Lower shell of a drone's slide-in battery. Datum: underside, centre line, y from the front end. Sizes in mm; 50,000 a year.

- The bay is 33.4 wide, 30.6 high and 81 deep. The pack, with a 1.2 lid on top, must stand out of it by 5 to 10 to be gripped.
- The bay's mouth has a slot 2.2 wide and 2.4 deep at x = 12.2, to refuse a pack turned over.
- Contents: three cells, 29 x 62 x 8.3 each, with 3 of foam on top; a board 29 x 26.2 x 1 standing across at y = 6; its socket, 12 x 7, facing forward 16.8 up.
- The lid has a tongue, 12 wide, that reaches down in the front wall to the top of the socket.
- A latch slides up and down at the rear, 9 wide, y = 75.9 to 88.3. Its bolt (y = 75.9 to 79.3) and button (82.6 to 87.4), both 6.4 wide, pass the underside.
- The pack weighs about 110 g and meets 10 g landings.
- Users must not open it.

Pouch cells need a stiff, closed box. ABS with 1.2 mm walls gives that, and its flat rim can be welded to a lid of the same plastic, so no user opens it. In a landing the pack's own weight is only 11 N.

The case is 33 mm wide and 90 mm long, so 9 mm stands out of the bay. Three ribs on each side of that end, 0.6 mm proud, give the fingers hold. A rib under the floor, 1.2 x 2 mm at x = 12.2, runs in the bay's slot and blocks a pack turned over. The lower front edge is chamfered to find the bay.

Inside, everything is loaded from above. Pairs of ribs hold the board upright, and a notch in the front wall, open at the top, takes the socket and, above it, the lid's tongue, which closes the box there. A cross wall keeps the cells away from the latch, and two side walls guide it. Its bolt and button pass openings with 0.2 mm of play.

The part in build123d (millimetres):

```python
"""Battery case, drawn in its place in the drone: its underside is at z = 27.2 and its front end at y = -4."""

import math
from functools import cache
from build123d import *

WALL = 1.2
DRAFT = 1.0
FINE_DRAFT = 0.6  # bores, posts and the battery case
GAP = 0.2  # between pieces that move
FIT = 0.1  # between pieces that don't
FAR = 200  # reach of a trimming cut
TAIL = (18.4, 77)
PACK_W, PACK_Y, PACK_Z = 33, (-4, 86), (27.2, 57.5)
DIRECTOR = (0.6, 0.3)  # width and height of the lid's energy director
PACK_BOARD = (29, 26.2, 1)
PACK_BOARD_Y = 2.5
PLUG = (14, 6, 7)
PLUG_Z = 44
PACK_NOSE = 1.5
PACK_KEY_X, PACK_KEY = 12.2, (1.2, 2)  # a rib off the centre lets the pack in one way up only
GRIP_RIBS, GRIP_RIB = (79.4, 81.3, 83.2), (1.1, 0.6)
LATCH_W = 9
LATCH_Y = (71.9, 84.3)
LATCH_H = 10
LATCH_TRAVEL = 2.6
THUMB_W = 6.4
THUMB_Y = (78.6, 83.4)
BOLT_Y = (LATCH_Y[0], 75.3)


def tan(degrees):
    return math.tan(math.radians(degrees))


PACK_FLOOR, LID_Z = PACK_Z[0] + WALL, PACK_Z[1] - WALL
CUT = Mode.SUBTRACT


def outline(corners, inset=0.0):
    """A polygon of (x, y) or (x, y, radius), anticlockwise, with its sides moved in by inset."""
    points = [Vector(c[0], c[1]) for c in corners]
    runs = []
    for k, corner in enumerate(corners):
        a, b = (points[k] - points[k - 1]).normalized(), (points[(k + 1) % len(points)] - points[k]).normalized()
        turn = math.atan2(a.cross(b).Z, a.dot(b))
        inward = Vector(-(a + b).Y, (a + b).X).normalized()
        p = points[k] + inward * (inset / math.cos(turn / 2))
        if len(corner) == 2:
            runs.append([p])
            continue
        r = max(corner[2] - inset * math.copysign(1, turn), 0.1)
        reach, sag = r * math.tan(abs(turn) / 2), r * (1 / math.cos(turn / 2) - 1)
        runs.append([p - a * reach, p + inward * math.copysign(sag, turn), p + b * reach])
    edges = []
    for before, run in zip(runs[-1:] + runs, runs):
        edges.append(Edge.make_line(before[-1], run[0]))
        if len(run) == 3:
            edges.append(Edge.make_three_point_arc(*run))
    return Face(Wire(edges))


def span(x0, x1, y0, y1, r=None):
    return [(*p, r) if r else p for p in ((x0, y0), (x1, y0), (x1, y1), (x0, y1))]


def rect(w, h, r=None, at=(0, 0)):
    return span(at[0] - w / 2, at[0] + w / 2, at[1] - h / 2, at[1] + h / 2, r)


def stack(corners, levels, on=Plane.XY, mode=Mode.ADD):
    """A ruled loft of one outline through (height, inset) levels."""
    return loft([on.offset(z) * outline(corners, inset) for z, inset in levels], ruled=True, mode=mode)


def prism(corners, z0, z1, lean=DRAFT, inset=0.0, on=Plane.XY, mode=Mode.ADD):
    """An outline at z0, drawn to z1 with its sides leaning in."""
    if not lean:
        return extrude(on.offset(z0) * outline(corners, inset), amount=z1 - z0, dir=on.z_dir, mode=mode)
    return stack(corners, [(z0, inset), (z1, inset + abs(z1 - z0) * tan(lean))], on, mode)


def profile_x(corners, reach=FAR, mode=Mode.ADD):
    """A side view (y, z), drawn to both sides along x."""
    return prism(corners, -reach, reach, 0, on=Plane.YZ, mode=mode)


def both_sides(solid, mode=Mode.ADD):
    add([solid, solid.mirror(Plane.YZ)], mode=mode)


PACK = span(-PACK_W / 2, PACK_W / 2, *PACK_Y, 2)
CASE_RIM = LID_Z - DIRECTOR[1]  # the lid is drawn on its energy director; the weld melts that and lets the lid down
SOCKET = (PLUG[0] - 2, PLUG[2])
SOCKET_NOTCH = span(-SOCKET[0] / 2 - FIT, SOCKET[0] / 2 + FIT, PACK_Y[0] - 2, PACK_Y[0] + 3)
BOLT, THUMB = span(-THUMB_W / 2, THUMB_W / 2, *BOLT_Y), span(-THUMB_W / 2, THUMB_W / 2, *THUMB_Y, 1)


def nose_chamfer(z, rise, run, y=PACK_Y[0]):
    """Takes off the pack's front edge at height z."""
    profile_x([(y - run, z + 2 * rise), (y - run, z - rise), (y + 2 * run, z - rise)][::1 if rise > 0 else -1], mode=CUT)


@cache
def pack_room():
    with BuildPart() as room:
        prism(PACK, CASE_RIM, PACK_FLOOR, FINE_DRAFT, WALL)
        nose_chamfer(PACK_FLOOR, PACK_NOSE - 0.4, PACK_NOSE - 0.4, PACK_Y[0] + WALL)
        prism(SOCKET_NOTCH, PLUG_Z - SOCKET[1] / 2 - FIT, CASE_RIM, -FINE_DRAFT)
    return room.part


root, top, wall_x = PACK_FLOOR - GAP, PLUG_Z + 4, PACK_W / 2 - 0.7
with BuildPart() as side:
    prism(span(LATCH_W / 2 + GAP, LATCH_W / 2 + 1.6, LATCH_Y[0] - 1, PACK_Y[1] - 0.7), root, PACK_FLOOR + LATCH_H + LATCH_TRAVEL, FINE_DRAFT)
    for y in (PACK_BOARD_Y + 0.7, PACK_BOARD_Y - PACK_BOARD[2] - 0.7):
        prism(span(PACK_BOARD[0] / 2 - 1.1, wall_x, y - 0.7, y + 0.7), root, top, FINE_DRAFT)
with BuildPart() as grips:
    for y in GRIP_RIBS:
        prism(rect(PACK_W + 2 * GRIP_RIB[1], GRIP_RIB[0] + 0.3, 0.5, (0, y)), CASE_RIM, PACK_FLOOR + 4, FINE_DRAFT)
with BuildPart() as case:
    prism(PACK, CASE_RIM, PACK_Z[0], FINE_DRAFT)
    add(grips.part)
    prism(span(PACK_KEY_X - PACK_KEY[0] / 2, PACK_KEY_X + PACK_KEY[0] / 2, PACK_Y[0] + 1, TAIL[1]), PACK_Z[0], PACK_Z[0] - PACK_KEY[1])
    nose_chamfer(PACK_Z[0] - PACK_KEY[1], PACK_NOSE + PACK_KEY[1], PACK_NOSE + PACK_KEY[1])
    add(pack_room(), mode=CUT)
    prism(span(-wall_x, wall_x, LATCH_Y[0] - 1.6, LATCH_Y[0] - GAP), root, top, FINE_DRAFT)
    both_sides(side.part)
    for opening in (BOLT, THUMB):
        prism(opening, PACK_Z[0], PACK_FLOOR, 0, -GAP, mode=CUT)

result = case.part
```
